Two ball valves lock the oil in a hydraulic ram. When the pump pressurises one side, this part must slide across and push the opposite ball open; with the pump stopped it returns to the middle and lets both close.

It runs in an 8 mm bore in ductile iron. From the middle, on each side:

- the valve seat's nose, which stops the part, at 6 mm;
- a spring of 3.6 mm inside and 4.4 mm outside diameter, standing on a floor at 8.7 mm, with a fitted length of 4.7 mm;
- a 3.2 mm hole through the seat;
- the nearest point of the closed 4 mm ball, at 13.2 mm.

Lift each ball at least 1 mm. Trapped oil may hold it shut with 16 MPa. The springs return the part with only 5 N. Pump pressure is up to 12 MPa, in clean oil. 1,500 a year.

The springs are weak, so an O-ring's drag could hold the shuttle off centre and a ball open. I seal by fit instead: a 7.98 mm land in the 8 mm bore. A groove 1 mm wide round its middle evens out the pressure.

The land is 8 mm long, which fits the springs and leaves 2 mm of travel each way. Pins 1.5 mm thick reach 12.4 mm from the middle. At rest they clear the balls by 0.8 mm; at full travel they lift one by 1.2 mm. They also leave most of the 3.2 mm hole open for oil.

Trapped oil at 16 MPa holds a ball with 129 N. The shuttle's 50 mm² overcomes that at about 2.6 MPa of pump pressure, and the pin sees 73 MPa.

It is turned from free-cutting steel, the second pin in a collet, and the lands are ground.

The model, in CadQuery:

```python
"""Shuttle."""

import cadquery as cq

SHUTTLE_D = 8
SHUTTLE_HALF = 4
SHUTTLE_PLAY = 0.02
PUSH_PIN = 1.5
PUSH_PIN_Y = 12.4

SPOOL_D, BALANCING_GROOVE = SHUTTLE_D - SHUTTLE_PLAY, (7, 1)  # it seals by its fit, with no O-ring to hold it off centre
groove_d, groove_width = BALANCING_GROOVE

result = (
    cq.Workplane("XY")
    .circle(PUSH_PIN / 2)
    .extrude(PUSH_PIN_Y, both=True)
    .union(cq.Workplane("XY").circle(SPOOL_D / 2).extrude(SHUTTLE_HALF, both=True))
    .cut(
        cq.Workplane("XY")
        .circle(SPOOL_D / 2 + 1)
        .circle(groove_d / 2)
        .extrude(groove_width / 2, both=True)
    )
)
```
